Between a two-stroke's hot cylinder and its carburettor goes a spacer that carries the mixture and holds back heat.

- Cylinder side: a gasket with a 14 mm hole; the flange behind it can reach 180 °C.
- Carburettor side: 13 mm throat; it should stay below 60 °C.
- Measured from the throat's axis, two M5 screws pass through at 15.5 mm to each side. A pulse passage of 2.4 mm must carry on through, 10.5 mm below.
- The screws are 80 mm long. Other parts take up 40 mm of that, and 10 to 15 mm must remain in the cylinder's thread.
- The screws' clamping force stays on for the machine's life. Petrol and oil are present.
- Quantity: 40,000 a year.

Heat and steady clamping together rule out ordinary thermoplastics, which creep at 180 °C. Moulded phenolic stays hard and conducts poorly. Over 25.5 mm of length and about 1,010 mm² of section, at 0.4 W/m·K, a difference of 120 °C drives only 0.4 × 0.00101 × 120 / 0.0255 = 1.9 W through the phenolic. The two steel screws bridge the spacer and can pass more: with 39 mm² between them, at 45 W/m·K, at most 45 × 0.000039 × 120 / 0.0255 = 8.3 W. So up to about 10 W reaches the carburettor's side, and whether that stays below 60 °C must still be measured, on a running engine and after a hot stop.

The length follows from the screws: 80 - 40 - 25.5 leaves 14.5 mm of thread engaged.

The body is a plain block, 46 x 28 at the cylinder end, with 8 mm corners. Phenolic is brittle, so there are no thin flanges or clips; the thinnest wall, beside the pulse passage, is about 1.8 mm. All holes widen toward the cylinder for draft. The main one grows from 13 to 13.9 mm, which matches the throat at one end and the gasket at the other.

CAD program (CadQuery, mm):

```python
"""Intake spacer."""

import math
import cadquery as cq

STUDS = [(15.5, 0), (-15.5, 0)]  # the 31 mm bolt spacing of diaphragm carburettors
PULSE = (0, -10.5)  # the passage through which the crankcase works the carburettor's fuel pump
SPACER_L = 25.5
THROAT = 13


def posts(places, d, z0, z1, draft=1):
    """Round bosses or holes, d across at z1 and wider by the draft at z0."""
    height = z1 - z0
    return (
        cq.Workplane("XY", origin=(0, 0, z0))
        .pushPoints(places)
        .circle(d / 2 + height * math.tan(math.radians(draft)))
        .extrude(height, taper=draft)
    )


INTAKE_FLANGE = (46, 28, 8)

width, depth, corner = INTAKE_FLANGE
flange = cq.Sketch().rect(width, depth).vertices().fillet(corner)

spacer = (
    cq.Workplane("XY")
    .placeSketch(flange)
    .extrude(SPACER_L, taper=1)
    .cut(posts([(0, 0)], THROAT, 0, SPACER_L))
    .cut(posts(STUDS, 5.4, 0, SPACER_L, 0.6))
    .cut(posts([PULSE], 2.6, 0, SPACER_L, 0.6))
)

result = spacer
```
